This disc passes a robot joint's torque, 82 N m at peak, from its gearing to the next link. Datum is the front face of the gear ring it sits on, 70 mm in diameter. An O-ring in that face, about 55 mm across, needs a plain surface against it.

Behind the gear ring, starting 7.5 mm behind the datum, a bearing ring has sixteen M3 threads, 7 mm deep, on a 62 mm circle. Every other one is for this disc; the rest are for the next link, which centres on a 76 mm h7 spigot.

In the middle sits a cable tube: a head 33 mm across and 2.5 mm thick, at most 0.5 mm proud of the disc, then a 20 mm pilot 4.5 mm long with an O-ring. Eight M2 screws on a 26 mm circle hold it and reach 2.5 mm below the head. Grease lies behind the disc and must stay there. We need 1,200 a year.

Friction has to carry 82 N m. Eight M3 screws at 4 kN give 8 × 4,000 × 0.15 × 0.031 = 149 N m. Each head then presses on 14.7 mm² with 272 MPa, about the yield of 6061, so the disc is 7075-T6. It is turned from bar, with both pilots cut in one chucking so that they run true to each other.

The disc is 7.5 mm thick. A 1 mm lip centres it on the gear ring and leaves 6.5 mm in front of the seat. Counterbores 3.3 mm deep sink the heads and leave 3.2 mm under them. All sixteen holes are alike, so the next link's screws pass through the free eight.

The tube's head lies in a recess 2 mm deep. Its M2 threads are blind, with 0.5 mm left under the drill's point, so no grease creeps out along them. Sixteen radial M3 threads lie halfway between the axial holes.

The model, in build123d:

```python
"""Output flange. z = 0 is its front face, and z runs back toward the gear ring, whose front face, the datum, lies at z = 6.5."""

import math
from build123d import *

FIT = 0.02  # clearance of a spigot, off the shaft
LEAD_IN = 0.5
EDGE = 0.3
PITCH = {2: 0.4, 2.5: 0.45, 3: 0.5, 4: 0.7}
M3_CLEAR = 3.4
DRILL_POINT = 118
CARBIDE_POINT = 140
FLANGE_D = 76
FLANGE_T = 7.5
FLANGE_LIP = 1  # pilot over the circular spline
FLANGE_PCD = 62
FLANGE_HOLES = 16  # every other one holds the flange; the rest are free for the next link
FLANGE_CLOCK = 2
FLANGE_STEP = 360 / FLANGE_HOLES
COUNTERBORE = (6, 3.3)
RADIAL_Z = 3.5
RADIAL_TAP = (5.5, 7.5)
RADIAL_SINK = 3.6
HUB_D = 33
HUB_T = 2.5
HUB_PROUD = 0.5
HUB_PLAY = 0.4
HUB_PCD = 26
HUB_SCREWS = 8
HUB_TAP = (3.1, 3.7)  # blind, so that no grease creeps out along the threads
TUBE_PILOT_D = 20
SPLINE_D = 70
UP = (Align.CENTER, Align.CENTER, Align.MIN)
DOWN = (Align.CENTER, Align.CENTER, Align.MAX)


def polar(radius, angle):
    return radius * math.cos(math.radians(angle)), radius * math.sin(math.radians(angle))


def bolt_circle(pcd, count, clock=0):
    return [polar(pcd / 2, clock + k * 360 / count) for k in range(count)]


def broken(corners):
    """Corners (diameter, z) or (diameter, z, chamfer) as plain points (diameter, z)."""
    points = []
    for before, corner, after in zip(corners[-1:] + corners[:-1], corners, corners[1:] + corners[:1]):
        if len(corner) == 2:
            points.append(corner)
            continue
        for other in (before, after):
            share = corner[2] / math.hypot((other[0] - corner[0]) / 2, other[1] - corner[1])
            points.append((corner[0] + (other[0] - corner[0]) * share, corner[1] + (other[1] - corner[1]) * share))
    return points


def section(corners):
    """Half section of a turned piece, to revolve about z."""
    return Face(Wire.make_polygon([(d / 2, 0, z) for d, z in broken(corners)]))


def tap_drill(size):
    return size - PITCH[size]


def blind_hole(size, depth, drill, drill_depth, angle=DRILL_POINT):
    """A tapped or reamed hole from z = 0 downward, ending in its drill's point."""
    point = drill / 2 / math.tan(math.radians(angle / 2))
    corners = [(0, 0), (size, 0), (size, -depth), (drill, -depth), (drill, -drill_depth), (0, -drill_depth - point)]
    return Solid.revolve(section(corners), 360, Axis.Z)


def tapped_hole(size, depths, angle=DRILL_POINT):
    return blind_hole(size, depths[0], tap_drill(size), depths[1], angle)


def radial(angle, radius, z):
    """A place on a rim, with its z axis pointing outward."""
    return Rot(0, 0, angle) * Pos(radius, 0, z) * Rot(0, 90, 0)


HUB_SEAT_Z = HUB_T - HUB_PROUD
FLANGE_SEAT_Z = FLANGE_T - FLANGE_LIP
HUB_CLOCK = FLANGE_CLOCK + FLANGE_STEP
RADIAL_ANGLES = [FLANGE_CLOCK + (k + 0.5) * FLANGE_STEP for k in range(FLANGE_HOLES)]
FLANGE_SECTION = [
    (HUB_D + HUB_PLAY, 0), (FLANGE_D - FIT, 0, LEAD_IN), (FLANGE_D - FIT, FLANGE_T, EDGE),
    (SPLINE_D, FLANGE_T, EDGE), (SPLINE_D, FLANGE_SEAT_Z), (TUBE_PILOT_D, FLANGE_SEAT_Z),
    (TUBE_PILOT_D, HUB_SEAT_Z, LEAD_IN), (HUB_D + HUB_PLAY, HUB_SEAT_Z),
]

with BuildPart() as flange:
    revolve(section(FLANGE_SECTION), Axis.Z)
    with PolarLocations(FLANGE_PCD / 2, FLANGE_HOLES, FLANGE_CLOCK):
        Cylinder(COUNTERBORE[0] / 2, COUNTERBORE[1], align=UP, mode=Mode.SUBTRACT)
        Hole(M3_CLEAR / 2)
    with Locations(*[Pos(*at, HUB_SEAT_Z) * Rot(180, 0, 0) for at in bolt_circle(HUB_PCD, HUB_SCREWS, HUB_CLOCK)]):
        add(tapped_hole(2, HUB_TAP, CARBIDE_POINT), mode=Mode.SUBTRACT)
    with Locations(*[radial(angle, FLANGE_D / 2, RADIAL_Z) for angle in RADIAL_ANGLES]):
        add(tapped_hole(3, RADIAL_TAP), mode=Mode.SUBTRACT)
        Cone(0, RADIAL_SINK / 2, RADIAL_SINK / 2, align=DOWN, mode=Mode.SUBTRACT)

result = flange.part
```
